Wash water must not creep between a gripper's housing and the robot adapter bolted onto it. Design the seal at the housing's edge.

Depths are from the housing's mounting face, which the adapter's flat face meets as a hard stop. The housing is PBT-GF30. Its seat is a step from 66 mm diameter, the outer edge, inward to 63.6 mm, 0.9 mm deep. From there a groove runs in to 61 mm, 2.4 mm deep. Outside 66 mm there is free air.

The seal has to stay on the housing when the adapter comes off, leave no crevice at the edge, and suit food plants and daily washing at 60 °C. The adapter's bolts can close any reasonable squeeze. We need 2,000 a year.

A loose ring could fall out and would leave a gap beside it. So I mould self-bonding, food-grade silicone straight onto the finished housing, where it fills the step and the groove. The foot in the groove adds bonded area and holds the lip sideways.

The top is level with the mounting face out to 63 mm diameter, then rises to 0.3 mm proud, with a flat 0.25 mm wide at the 66 mm edge. The adapter therefore touches first at the outside, where the water is. Over the 0.9 mm step the lip is 1.2 mm tall, so closing it squeezes 0.3 / 1.2 = 25%. The outer side is free to bulge, which lets the adapter reach its hard stop.

The mould shuts on the mounting face, so the lip's height doesn't depend on the depth of the seat. Held within 0.05 mm, the squeeze stays between 20 and 30%.

The part in build123d (millimetres):

```python
"""Rim seal. A lip that rises outward, on a foot. Its outer side is free to bulge. The mounting face is at z = 0."""

from build123d import *

FINE_R = 0.2
FACE_D = 61
NECK_D = 66
SEAL_FLAT_D = 63
SEAL_PROUD = 0.3
SEAL_SEAT_DEPTH = 0.9
SEAL_LAND = 0.25  # flat on the lip's tip
SEAL_FOOT_D = 63.6
SEAL_FOOT_DEPTH = 2.4


def section(corners, plane=Plane.XZ):
    """A closed outline through corners (u, v), or (u, v, radius) where they are rounded."""
    with BuildSketch(plane) as sketch:
        with BuildLine():
            Polyline([corner[:2] for corner in corners], close=True)
        make_face()
        for u, v, radius in (corner for corner in corners if len(corner) == 3):
            fillet(sketch.vertices().sort_by_distance((u, v))[0], radius)
    return sketch.sketch


def seal_seat():
    """The corners along which the rim seal is bonded to the housing, from the inside out."""
    return [(FACE_D / 2, 0),
            (FACE_D / 2, -SEAL_FOOT_DEPTH, FINE_R),
            (SEAL_FOOT_D / 2, -SEAL_FOOT_DEPTH, FINE_R),
            (SEAL_FOOT_D / 2, -SEAL_SEAT_DEPTH, FINE_R),
            (NECK_D / 2, -SEAL_SEAT_DEPTH)]


with BuildPart() as seal:
    revolve(section([*seal_seat(), (NECK_D / 2, SEAL_PROUD), (NECK_D / 2 - SEAL_LAND, SEAL_PROUD),
                     (SEAL_FLAT_D / 2, 0)]), Axis.Z)

result = seal.part
```
